When a drive tray's lever is shut, this piece holds it, and it also shows as a teal mark on a black front. It rocks up to 12.5 degrees on an upright 2.5 mm pin, from which all sizes run. The lever's tongue is 13 mm high; its front face lies 8.9 mm ahead of the pin and it reaches 1.6 mm to the right. A hand may pull on it with 30 N, and its ramp must push the piece aside on shutting. A separate finger button lies in front, its back 10 mm ahead and its left edge 2.1 mm right, with arms 18.8 mm apart that straddle this piece on the same pin. A coil spring, 3.5 mm inside, presses forward with 4 N, 9.2 mm right and 8.2 mm ahead. We need 200,000 a year, coloured right through.

The tongue slides over the hook at every closing, so the catch is moulded in acetal, which slides well and is teal all through.

The hook is the visible rib itself: 2.1 mm wide and 26 mm high, with its back 9 mm ahead of the pin. Rocking 12.5 degrees moves it 9 x sin 12.5 = 1.95 mm, enough to clear the tongue's 1.6 mm. The tongue pulls between 0 and 1.6 mm right of the pin, which turns the catch shut rather than open.

A 1.8 mm plate runs right from the rib. The button presses on its front and the spring on its back, so both pieces move together. A tapered spigot, 3.2 mm at its root, centres the spring. Two 1.8 mm arms lead back to the pin with 2.7 mm bores. The catch is 18.6 mm high over the arms, 0.2 mm less than the gap in the button.

The model, in OpenSCAD:

```openscad
/*
Catch. Its front rib is the hook that holds the lever; its plate lies between button and spring.

The origin is not on the pin, which stands at x = 34.3, y = 11.5. x runs to the right, y rearward from the rib's front face, and mid-height is z = 13.5.
*/

$fn = 96;
eps = 0.01;

WIDTH = 110;
HEIGHT = 27;
DEPTH = 20;
DRAFT = 1;
MID = HEIGHT / 2;
PLATE = 2.3;
HUB_R = 2.7;
PIN_BORE = 2.7;
FACE_H = 26;
BEVEL_W = 1.5;
BEVEL_D = 1.1;
SEAM = 0.2;
LEVER_X1 = 34.1;
EAR_T = 1.8;
RIB_X0 = LEVER_X1 + SEAM;
RIB_X1 = 36.4;
BUTTON_T = 1.5;
LATCH_AT = [RIB_X0, 11.5];
HOOK_Y = 2.5;
HOOK_GRIP = 1.6;
BACKING_Y = 3.3;
CATCH_X1 = 46.5;
HUB_FRONT = [LATCH_AT[0] - HUB_R, LATCH_AT[1] - 1];
CATCH_FLANK = [[RIB_X0, HOOK_Y], HUB_FRONT];
COIL_X = 43.5;
SPIGOT_D = 3.2;
SPIGOT_L = 2.5;

function unit(v) = v / norm(v);

// Centre of the arc of radius r that rounds corner p between a and b
function fillet_centre(a, p, b, r) =
    let (u = unit(a - p), v = unit(b - p))
    p + r * (u + v) / abs(cross(u, v));

// A flat rib, drawn in plan, that thins toward the rear.
// The corners are convex; the rearmost ones are rounded.
module ear(corners, z, thickness, r = 2) {
    n = len(corners);
    root = min([for (c = corners) c[1]]);
    rear = max([for (c = corners) c[1]]);
    slim = DEPTH * tan(DRAFT);

    intersection() {
        translate([0, 0, z - eps])
            linear_extrude(thickness + 2 * eps) {
                hull() {
                    polygon([for (c = corners) if (c[1] < rear) c]);
                    for (i = [0 : n - 1])
                        if (corners[i][1] == rear)
                            translate(fillet_centre(corners[(i + n - 1) % n], corners[i], corners[(i + 1) % n], r))
                                circle(r);
                }
                // Sinks the root into the rib and the plate
                translate([RIB_X0, root - eps])
                    square([CATCH_X1 - RIB_X0, 2 * eps]);
            }
        translate([0, 0, z])
            rotate([90, 0, 90])
                linear_extrude(WIDTH)
                    polygon([
                        [root - eps, 0],
                        [root, 0],
                        [root + DEPTH, slim],
                        [root + DEPTH, thickness - slim],
                        [root, thickness],
                        [root - eps, thickness]
                    ]);
    }
}

x = LATCH_AT[0];
y = LATCH_AT[1];
z = PLATE + EAR_T + 0.1;
arm = concat(CATCH_FLANK, [
    [x - HUB_R + 0.2, y + HUB_R],
    [x + 1.8, y + HUB_R],
    [CATCH_X1, BACKING_Y],
    [CATCH_X1, HOOK_Y]
]);

// A length of the front, bevelled at top and bottom
z0 = MID - FACE_H / 2;
z1 = MID + FACE_H / 2;
module rib() {
    translate([RIB_X0, 0, 0])
        rotate([90, 0, 90])
            linear_extrude(RIB_X1 - RIB_X0)
                polygon([
                    [0, z0 + BEVEL_W],
                    [BEVEL_D, z0],
                    [HOOK_Y, z0],
                    [HOOK_Y, z1],
                    [BEVEL_D, z1],
                    [0, z1 - BEVEL_W]
                ]);
}

plate_x0 = RIB_X0 + HOOK_GRIP + SEAM;
module plate() {
    translate([plate_x0, BUTTON_T, z])
        cube([CATCH_X1 - plate_x0, BACKING_Y - BUTTON_T, HEIGHT - 2 * z]);
}

module spigot() {
    translate([COIL_X, BACKING_Y, MID])
        rotate([-90, 0, 0])
            rotate_extrude()
                polygon([
                    [0, -eps],
                    [SPIGOT_D / 2, -eps],
                    [SPIGOT_D / 2, 0],
                    [SPIGOT_D / 2 - 0.3, SPIGOT_L],
                    [0, SPIGOT_L]
                ]);
}

module pin_bore() {
    translate([x, y, 0])
        cylinder(d = PIN_BORE, h = HEIGHT);
}

difference() {
    union() {
        rib();
        plate();
        ear(arm, z, EAR_T);
        ear(arm, HEIGHT - z - EAR_T, EAR_T);
        spigot();
    }
    pin_bore();
}
```
